A chainsaw hangs on a robot's tool flange by its guide bar. This beam runs from a short stub on the flange to the bar.

Positions are along the beam, from the centre of its joint with the stub.

- Stub: 35 mm square aluminium tube with 3 mm walls, its end cut at 17°. The beam leaves it at 34° to the stub's direction.
- Guide bar: held to one side, on an 8 mm spacer that keeps the chain off the beam, by two M10 screws at 174 and 214 mm. Each screw clamps through a steel sleeve, 18.1 mm outside and 35 mm long.
- Saw: 5.8 kg, its centre about 100 mm to one side of the beam; allow three times its weight for motion and shaking.
- The bar's tip, 480 mm from the beam, must not wander, so stiffness matters.
- Sawdust and chain oil.
- 1,500 a year.

The joint is simplest if beam and stub are the same 35 × 35 × 3 mm tube, both cut at 17°: the outlines then match all round, ready for welding. 6061-T6 welds well and keeps the tool light.

Three times the saw's weight is 170 N. Acting at the bar, 194 mm out, it gives 33 Nm at the joint and 9 MPa in the tube; the saw's offset adds 17 Nm of twist and 3 MPa of shear. Both are low enough even for metal softened by the weld. The beam bends by about 0.1 mm there. The twist also turns the bar by 0.07°, which moves its tip by about 0.6 mm, a tenth of the chain's 6 mm cut.

Clamping M10 screws across a hollow tube would crush it. So two 18 mm holes are reamed through both walls, 40 mm apart, and the steel sleeves are pressed in to carry the clamping force.

The tube is sawn square at the far end, 265 mm from the joint. It needs one mitre, two holes and no other machining. Left open, that end would let sawdust and chain oil into the tube, so a push-in plastic cap for 35 × 35 × 3 mm tube closes it. The cap is tapped in after welding, and has 42 mm of room before the nearer sleeve.

The model, in FreeCAD:

```python
"""Adapter beam."""

import math
import FreeCAD as App
import Part
from FreeCAD import Vector

TUBE = 35
TUBE_WALL = 3
KNEE = 34
BEAM_L = 265
SAW_X = 194
BAR_SCREWS = [(-20, 0), (20, 0)]
CRUSH_D = 18

x0 = -TUBE
x1 = BEAM_L  # a push-in cap closes this end after welding
mitre = KNEE / 2


def rounded_bar(size, radius):
    """A square bar along X with rounded long edges."""
    bar = Part.makeBox(x1 - x0, size, size, Vector(x0, -size / 2, -size / 2))
    return bar.makeFillet(radius, [e for e in bar.Edges if e.BoundBox.XLength > size])


tube = rounded_bar(TUBE, TUBE_WALL + 1).cut(rounded_bar(TUBE - 2 * TUBE_WALL, 1))

# mitred end
dx = TUBE * math.tan(math.radians(mitre))
waste = Part.Face(Part.makePolygon([
    Vector(2 * x0, -TUBE, -TUBE),
    Vector(-dx, -TUBE, -TUBE),
    Vector(dx, -TUBE, TUBE),
    Vector(2 * x0, -TUBE, TUBE),
    Vector(2 * x0, -TUBE, -TUBE),
])).extrude(Vector(0, 2 * TUBE, 0))
tube = tube.cut(waste)

# crush sleeves
for x, y in BAR_SCREWS:
    tube = tube.cut(Part.makeCylinder(CRUSH_D / 2, TUBE + 2, Vector(SAW_X + x, -TUBE / 2 - 1, -y), Vector(0, 1, 0)))

result = tube
Part.show(result)
```
